This link joins a welding robot's shoulder reducer to its elbow reducer. Datum: centre of the shoulder carrier's end face, outward positive.

- Shoulder carrier: 130 mm across, eight M10 on a 90 circle, an 8 mm pin 7.5 proud at radius 54, toward the elbow.
- Elbow carrier, 614 away in the same plane: 90 across, eight M8 on 64, a like pin at radius 36, on the far side.
- Both reducer cases begin at −6, are up to 204 and 146 mm across, and are greased through the carrier's centre.
- Shoulder stop posts: 32 mm thick, radius 130, from −36 to −10. At the ends of travel they lie 10° behind and 22° ahead of the arm's line.
- Elbow posts: 28 mm, radius 92, −36 to −12; 15.5° behind and 24.5° ahead.
- A 5 mm pin zeroes each joint in its stop lug: 128 from the shoulder toward the elbow and 13 ahead of the arm's line; 89 from the elbow toward the shoulder and 7 ahead.

Drive peaks are 1,500 and 612 N m. Two 17 mm wiring looms need shelter from spatter; a 20 mm welding line is clamped alongside. Keep it light. 1,200 a year.

The arm has to be stiff in bending and twist, light, and a duct for two looms. A closed hollow section does all three, so it is one cored sand casting in A356, heat treated to T6. At mid-length it is 96 × 85 mm with 6 mm walls. The looms enter and leave through open mouths, which weaken the section, so the outer wall thickens to 15 mm or more toward them.

Both pilots are milled in one clamping, which keeps the joint axes parallel. Each pilot centres the arm. The pin sits in a slot that points at the pilot, so it only clocks the arm and can't fight the pilot. Torque goes by friction: 8 × 35 kN × 45 mm × 0.12 = 1,512 N m at the shoulder, just above the peak. Hardened washers spread the screw load.

The stop lugs reach to −31, 5 mm short of the posts' seats, so they strike near the root and bend the posts less.

CAD program (CadQuery, mm):

```python
"""Lower arm. x runs from the shoulder (L axis) to the elbow (U axis), z toward the arm's back, and outward is -y.
The origin is on the shoulder's axis; the brief's datum, the shoulder carrier's end face, is at y = -62."""

import math
import cadquery as cq

LOWER_ARM = 614
STOCK = 3  # machining stock on castings
DRAFT = 1.5
LEAD_IN = 0.6
CLEAR = {8: 9, 10: 11}
SINK = {4: 8}
WASHER = {8: (8.4, 16, 1.6), 10: (10.5, 20, 2)}  # ISO 7089: bore, outside, thickness

# output diameter, output screw circle and dowel radius of the reducers
BIG = (130, 90, 54)  # shoulder (L)
SMALL = (90, 64, 36)  # U
OUTPUT_FACE = 36
OUTPUT_PILOT = 4
OUTPUT_SCREWS = 8
CARRIER_DOWEL = (8, 20)
CARRIER_SLOT_DEPTH = 9
DOWEL_PLAY, DOWEL_FLOAT = 0.05, 0.5  # a link's dowel slot is so much over the pin's size, and lets it lie so far in or out
CLAMP = (36, 13, 14, 26)  # width, height of a half, length, screw spacing
TWIN_CLAMP = (52, 13, 14, 43)
ZERO_PIN = 5
SEAT_Y = -26  # seats of the L and U reducers
HUB_Y = SEAT_Y - OUTPUT_FACE + OUTPUT_PILOT
PILOT_Y = HUB_Y - OUTPUT_PILOT
HUB_R, TOP_HUB_R, HUB_OUT, SCOOP_Y = 92, 70, -97, -90
ARM = [(-58, -99, -72, -52, 52, 3.5, 0), (-20, -116, -67, -77, 77, 3.5, 0), (30, -140, -65, -78, 78, 3.5, 0), (80, -162, -67, -66, 66, 3.5, 0),
       (140, -176, -79, -55, 55, 3.5, 0), (220, -181, -91, -50, 50, 3.5, 0), (320, -182, -97, -48, 48, 3.5, 0), (420, -180, -93, -47, 47, 3.5, 0),
       (480, -172, -81, -48, 48, 3.5, 0), (540, -146, -68, -53, 53, 3.5, 0), (600, -116, -65, -60, 60, 3.5, 0), (648, -99, -71, -46, 46, 3.5, 0)]
ARM_ROOM = [(116, -152, -83, -50, 50, 3.5, 0), (140, -161, -86, -48, 48, 3.5, 0), (220, -175, -97, -44, 44, 3.5, 0), (320, -176, -103, -42, 42, 3.5, 0),
            (420, -165, -99, -41, 41, 3.5, 0), (460, -156, -94, -41, 41, 3.5, 0)]  # the outer wall thickens toward both mouths
LOWER_SCOOP = [(-66, -68, 55), (132, -36, 20), (132, 36, 20), (-66, 68, 55)]
UPPER_SCOOP = [(432, -29, 24), (662, -48, 42), (662, 48, 42), (432, 29, 24)]
ARM_CLAMPS = ((146, -92), (414, -104))  # twin clamps on pads inside the two mouths
LINE_CLAMPS, LINE_CLAMP_Y = (172, 386), -184  # welding line clamps on the outer face
L_LUG, U_LUG, LUG_Y = (106, 137, -30, 4), (LOWER_ARM - 100, LOWER_ARM - 76, -22, 8), -31  # stop lugs: x0, x1, z0, z1, and their tips
L_ZERO = (128, -13)
U_ZERO = (LOWER_ARM - 89, -7)


def section(x, y0, y1, z0, z1, n, mid):
    """A rounded section at x, of fullness n, whose halves lean in from the parting at mid."""
    y, half, edges = (y0 + y1) / 2, (y1 - y0) / 2, []
    for high in (z1 - mid, z0 - mid):
        lean = abs(high) * math.tan(math.radians(2))
        fine = []
        for k in range(401):
            t = k * math.pi / 400
            rise = abs(math.sin(t)) ** (2 / n) if 0 < k < 400 else 0
            across = math.copysign(abs(math.cos(t)) ** (2 / n), math.cos(t))
            fine.append(cq.Vector(x, y + (half - lean * rise) * across, mid + high * rise))
        run = [0.0]
        for a, b in zip(fine, fine[1:]):
            run.append(run[-1] + (b - a).Length)
        points = [fine[0]]
        for k in range(1, 12):
            s = run[-1] * k / 12
            i = max(j for j, length in enumerate(run) if length <= s)
            points.append(fine[i] + (fine[i + 1] - fine[i]) * ((s - run[i]) / (run[i + 1] - run[i])))
        points.append(fine[-1])
        ways = [cq.Vector(0, -lean, way * high).normalized() * (run[-1] / 12) for way in (1, -1)]
        edges.append(cq.Edge.makeSpline(points, tangents=ways, parameters=list(range(13)), scale=False))
    return cq.Wire.assembleEdges(edges)


def sculpted(rows, count=20):
    """A smooth solid through rows (x, y0, y1, z0, z1, fullness, parting), lofted at even steps so that it doesn't bulge."""
    steps = [b[0] - a[0] for a, b in zip(rows, rows[1:])]
    rates = [[(v - u) / h for u, v in zip(a, b)] for a, b, h in zip(rows, rows[1:], steps)]
    slopes = [rates[0], *([2 * p * q / (p + q) if p * q > 0 else 0 for p, q in zip(a, b)] for a, b in zip(rates, rates[1:])), rates[-1]]
    wires = []
    for i in range(count):
        s, k = i * sum(steps) / (count - 1), 0
        while k < len(steps) - 1 and s > steps[k]:
            s, k = s - steps[k], k + 1
        t, h = s / steps[k], steps[k]
        wires.append(section(*((1 + 2 * t) * (1 - t) ** 2 * a + t * (1 - t) ** 2 * h * p + t * t * (3 - 2 * t) * b + t * t * (t - 1) * h * q
                               for a, b, p, q in zip(rows[k], rows[k + 1], slopes[k], slopes[k + 1]))))
    return cq.Workplane(obj=cq.Solid.makeLoft(wires))


def hub(x, r, output):
    """A round hub with the carrier's pilot and its lead-in."""
    pilot = output / 2
    points = [(0, HUB_OUT), (r, HUB_OUT + 4), (r, HUB_Y), (pilot + LEAD_IN, HUB_Y), (pilot, HUB_Y - LEAD_IN), (pilot, PILOT_Y), (0, PILOT_Y)]
    profile = (
        cq.Sketch()
        .polygon([*points, points[0]])
        .vertices(cq.NearestToPointSelector((r, HUB_OUT + 4, 0)))
        .fillet(9)
    )
    return cq.Workplane("XY", origin=(x, 0, 0)).placeSketch(profile).revolve(360, (0, 0, 0), (0, 1, 0))


def slab(centre, w, h, r, low, high, edge):
    """A rounded rectangle drawn from the parting to low and high with draft, its free edges rounded."""
    outline = cq.Workplane("XY").placeSketch(cq.Sketch().rect(w, h).vertices().fillet(r))
    lower = outline.extrude(-low, taper=DRAFT).mirror("XY")
    return (
        outline.extrude(high, taper=DRAFT)
        .union(lower)
        .faces("|Z").edges().fillet(edge)
        .translate((centre[0], centre[1], 0))
    )


def scoop(outline):
    """A pocket open to the outside, from an outline of (x, z, radius)."""
    points = [(x, z) for x, z, _ in outline]
    sketch = (
        cq.Sketch()
        .polygon([*points, points[0]])
        .vertices("<X").fillet(outline[0][2])
        .reset()
        .vertices(">X").fillet(outline[1][2])
    )
    return cq.Workplane("XZ", origin=(0, SCOOP_Y, 0)).placeSketch(sketch).extrude(SCOOP_Y + 215)


def holes(y, centres, d, depth):
    """Round holes from y outward, or inward where depth is negative."""
    return cq.Workplane("XZ", origin=(0, y, 0)).pushPoints(centres).circle(d / 2).extrude(depth)


# lower arm skin
body = sculpted(ARM, count=26)
body = body.union(hub(0, HUB_R, BIG[0])).union(hub(LOWER_ARM, TOP_HUB_R, SMALL[0]))
for x0, x1, z0, z1 in (L_LUG, U_LUG):
    body = body.union(slab(((x0 + x1) / 2, (LUG_Y - 92) / 2), x1 - x0, LUG_Y + 92, 4, z0, z1, 2))
for x in LINE_CLAMPS:
    body = body.union(slab((x, LINE_CLAMP_Y + 10), 24, 24, 5, -23, 23, 3))

# lower arm cores
ramp = (
    cq.Workplane("XY", origin=(0, 0, -60))
    .polyline([(400, -112), (492, SCOOP_Y), (492, -60), (400, -60)]).close()
    .extrude(120)
)
core = (
    sculpted(ARM_ROOM, count=14)
    .union(scoop(LOWER_SCOOP))
    .union(scoop(UPPER_SCOOP).cut(ramp))  # its floor ramps into the hollow
)
for x, y in ARM_CLAMPS:
    core = core.cut(cq.Workplane("XY", origin=(x, y + 10, 0)).box(22, 20, 120).edges("|Z").fillet(3))
body = body.cut(core)

# line clamp seats
body = body.cut(holes(LINE_CLAMP_Y, [(x, 0) for x in LINE_CLAMPS], 56, STOCK))

# dowel slots: the pilot centres a link and the dowel only clocks it, so its slot points at the pilot
pins = [(BIG[2], 0), (LOWER_ARM + SMALL[2], 0)]
slot_d = CARRIER_DOWEL[0] + DOWEL_PLAY
mouth_d = slot_d + 2 * LEAD_IN
pilot_floor = cq.Workplane("XZ", origin=(0, PILOT_Y, 0))
for pin in pins:
    body = body.cut(pilot_floor.center(*pin).slot2D(2 * DOWEL_FLOAT + slot_d, slot_d).extrude(CARRIER_SLOT_DEPTH))
    body = body.cut(pilot_floor.center(*pin).slot2D(2 * DOWEL_FLOAT + mouth_d, mouth_d).extrude(LEAD_IN, taper=45))

# L and U screw holes with their counterbores
for x, size, thread, depth, sink in ((0, BIG, 10, 20, 11), (LOWER_ARM, SMALL, 8, 21, 9)):
    screws = (size[1] / 2, 180 / OUTPUT_SCREWS, 360, OUTPUT_SCREWS)
    body = body.cut(
        cq.Workplane("XZ", origin=(x, PILOT_Y, 0)).polarArray(*screws).circle(CLEAR[thread] / 2).extrude(depth)
    )
    body = body.cut(
        cq.Workplane("XZ", origin=(x, SCOOP_Y - 1, 0)).polarArray(*screws)
        .circle(WASHER[thread][1] / 2 + 1).extrude(-(1 + sink + WASHER[thread][2]))
    )

# zero pin holes
r = ZERO_PIN / 2
core_r = r - 0.1
for x, z in (L_ZERO, U_ZERO):
    body = body.cut(
        cq.Workplane("XY", origin=(x, LUG_Y, z))
        .polyline([(0, 0), (0, -9 - 0.6 * core_r), (core_r, -9), (core_r, -8), (r, -8), (r, 0)]).close()
        .revolve(360, (0, 0, 0), (0, 1, 0))
    )

# grease ports
body = body.cut(holes(PILOT_Y, [(0, 0), (LOWER_ARM, 0)], 6, 31))

# twin clamp threads, foot and head, and the driver holes
for (x, _), level, depth in zip(ARM_CLAMPS, (-78, -91), (17, 16)):
    screws = [(x, -TWIN_CLAMP[3] / 2), (x, TWIN_CLAMP[3] / 2)]
    body = body.cut(holes(level, screws, 4, depth))
    body = body.cut(holes(-181, screws, SINK[4], -23))

# line clamp threads
body = body.cut(holes(LINE_CLAMP_Y, [(x, side * CLAMP[3] / 2) for x in LINE_CLAMPS for side in (-1, 1)], 4, -18))

result = body
```
